A chip conveyor's belt returns upside down along the bottom of its casing, on rollers at both edges. This part carries the rollers on one side.

Datum: discharge end and underside of the casing.
- Rollers: 22 mm diameter, tread 16 mm wide, centred 33 mm from the casing's side wall; an inboard flange stands 3 mm proud of the tread.
- Side links: 17 mm high, just outside the rollers; they join axles 38.1 mm apart and pass over this part.
- Roller axles run level at height 31.5 from the tail to 425 mm, then rise to 41.5 at 290 mm, where the belt comes slack off a sprocket centred at 194.5 mm.
- At the tail the rollers leave for a ring centred at 2,070.5 mm, height 63.5.
- The belt may run either way, and the flanges need about 2 mm of side play.
- In a reversed jam the belt pulls 2 kN and turns 10° over the high point.
- Wet with coolant and fines.
- 400 a year.

The rollers need a smooth path with a rise in it and a safe entry at both ends. A strip of S235, 39 × 5 mm, does this: laser-cut, kinked on the brake and welded along the side wall.

The turn over the crest presses 2 × 2,000 × sin 5.2° ≈ 360 N down, 180 N a side. At 32 mm from the weld, spread over 64 mm of strip, that is about 22 MPa.

The upper face lies at 20.2 mm, 0.3 under the rollers, and climbs 10 mm over 135. The inner edge stands 2 mm from the roller flanges and guides the belt.

Both ends slope down at 15° so that a roller arriving low rides up instead of butting. The crest's nose is 50 mm long, for the slack belt off the sprocket; the tail's is 30. The crest's nose also narrows by 3 mm a side over its last 20 mm, to lead the flange on when the belt arrives off-centre. The tail needs a longer taper: the rollers come level off the ring, and their flanges first dip below the upper face about 9 mm past the kink, while a taper like the crest's starts only 10 mm past it. So the tail narrows by 5 mm a side over its last 40 mm, from 10 mm before the kink, which takes off 2.4 mm where the flanges dip.

The side links rule out a single kink at the crest. With a roller on each slope, 4.2° and 15°, the link's centre line passes 11.3 − 3.2 = 8.1 mm over such a kink, and the link reaches 8.5 mm below that line: it rubs by 0.4 mm. So the crest has two kinks of 9.6°, one at the high point and one 15 mm nearer the sprocket. The centre line then stays at least 9.1 mm over the strip, which leaves about 0.6 mm clear.

The model, in CadQuery:

```python
"""Lower track. Origin: the kink of its upper face, where it starts to rise to the crest."""

import math
import cadquery as cq

CREST_Y, CREST_H, LEVEL_Y = 290, 10, 425
FALL_ANGLE = math.degrees(math.atan2(CREST_H, LEVEL_Y - CREST_Y))
TRACK_W = 39
TRACK_T = 5
NOSE_L, NOSE_ANGLE, NOSE_TAPER = 30, 15, (3, 20)
TAIL_TAPER = (5, 40)  # starts before the kink, to lead on the flanges of rollers that come level off the ring
CREST_NOSE_L = 50  # reaches below the slack belt that leaves the sprockets
CREST_FLAT_L = 15  # between the crest's two kinks, which let the side links pass
LOWER_END_Y = 2035


def polar(centre, radius, degrees):
    return (centre[0] + radius * math.cos(math.radians(degrees)), centre[1] + radius * math.sin(math.radians(degrees)))


def heading(a, b):
    return math.degrees(math.atan2(b[1] - a[1], b[0] - a[0]))


def left_side(section, points, t):
    """Draw the end and then the left side of a sheet whose middle runs through the points."""
    ways = [heading(a, b) for a, b in zip(points, points[1:])]
    section = section.lineTo(*polar(points[0], t / 2, ways[0] + 90))
    for point, way, onward in zip(points[1:], ways, ways[1:]):
        turn = math.remainder(onward - way, 360)
        setback = 1.5 * t * math.tan(math.radians(abs(turn) / 2))
        a = polar(polar(point, -setback, way), t / 2, way + 90)
        b = polar(polar(point, setback, onward), t / 2, onward + 90)
        section = section.lineTo(*a).tangentArcPoint(b, relative=False)
    return section.lineTo(*polar(points[-1], t / 2, ways[-1] + 90))


def folded(points, t):
    """Section of a sheet whose middle runs through the points, bent on an inside radius of one thickness."""
    section = cq.Workplane("YZ").moveTo(*polar(points[0], t / 2, heading(points[0], points[1]) - 90))
    section = left_side(section, points, t)
    return left_side(section, points[::-1], t).close()


FALL_L = math.hypot(LEVEL_Y - CREST_Y, CREST_H)


def track(course):
    """A flat whose middle runs through those points, tapered at both ends."""
    part = folded(course, TRACK_T).extrude(TRACK_W / 2, both=True)
    for tip, inner, (across, along) in ((course[0], course[1], NOSE_TAPER), (course[-1], course[-2], TAIL_TAPER)):
        way = math.radians(heading(tip, inner))
        flat = cq.Plane(origin=(0, *tip), xDir=(1, 0, 0), normal=(0, -math.sin(way), math.cos(way)))
        corner = (
            cq.Workplane(flat)
            .polyline([(TRACK_W / 2 - across, 0), (TRACK_W / 2, 0), (TRACK_W / 2, along)])
            .close()
            .extrude(2 * TRACK_T, both=True)  # cuts right through beyond the tail's kink too
        )
        part = part.cut(corner).cut(corner.mirror("YZ"))
    return part


foot, tail = (0, -TRACK_T / 2), (LOWER_END_Y - LEVEL_Y, -TRACK_T / 2)
crest = polar(foot, FALL_L, 180 - FALL_ANGLE)
brow = polar(crest, CREST_FLAT_L, 180 + (NOSE_ANGLE - FALL_ANGLE) / 2)  # the second kink, which turns as much as the first

result = track([polar(brow, CREST_NOSE_L, 180 + NOSE_ANGLE), brow, crest, foot, tail, polar(tail, NOSE_L, -NOSE_ANGLE)])
```
